- Bridges the gap in the guard ring round a rotary welding table, and ties the ring's two ends together.
- Ring: steel strip 3 mm thick and 150 mm high, inner radius 397.2 mm from the table's axis. The gap is 20 degrees, 139 mm across at the outside.
- The table's rim, radius 397 mm, runs through the gap and must not be touched.
- A flat plate, 96 x 76 mm, goes on the outside.
- Turns with the table at up to 2.4 rpm; knocks from work swung in by crane; spatter.
- Room: nothing beyond a radius of 450 mm.
- Needed: 30 a year.

A flat sheet across the gap would cut inside the table's round rim. The bridge has to stand outward, so I fold a shallow U from 3 mm S235, the same thickness as the ring, which makes for easy welding.

It is 150 mm wide outside and 144 mm inside, against a gap of 139 mm. Each leg therefore lands on the ring about 2.5 mm beyond its end and covers small errors in the rolled length.

The legs are 24 mm deep. The inside of the front then stands nearly 18 mm clear of the rim, and the corners stay within 425 mm of the axis. The bends have an inner radius of 3 mm and leave 138 mm of flat front for the 96 mm plate.

The height is the ring's own 150 mm, so top and bottom edges run through.

The model, in CadQuery:

```python
"""Gate. The legs end at x = 0, which is 393.7 mm out from the table's axis; x points outward, and z = 0 is the ring's lower edge."""

import cadquery as cq

GUARD_T = 3
GUARD_H = 150
GATE_W = 150
GATE_DEPTH = 24

inside = (
    cq.Workplane("XY")
    .box(GATE_DEPTH - GUARD_T, GATE_W - 2 * GUARD_T, GUARD_H, centered=(False, True, False))
    .edges("|Z and >X")
    .fillet(GUARD_T)
)

result = (
    cq.Workplane("XY")
    .box(GATE_DEPTH, GATE_W, GUARD_H, centered=(False, True, False))
    .edges("|Z and >X")
    .fillet(2 * GUARD_T)
    .cut(inside)
)
```
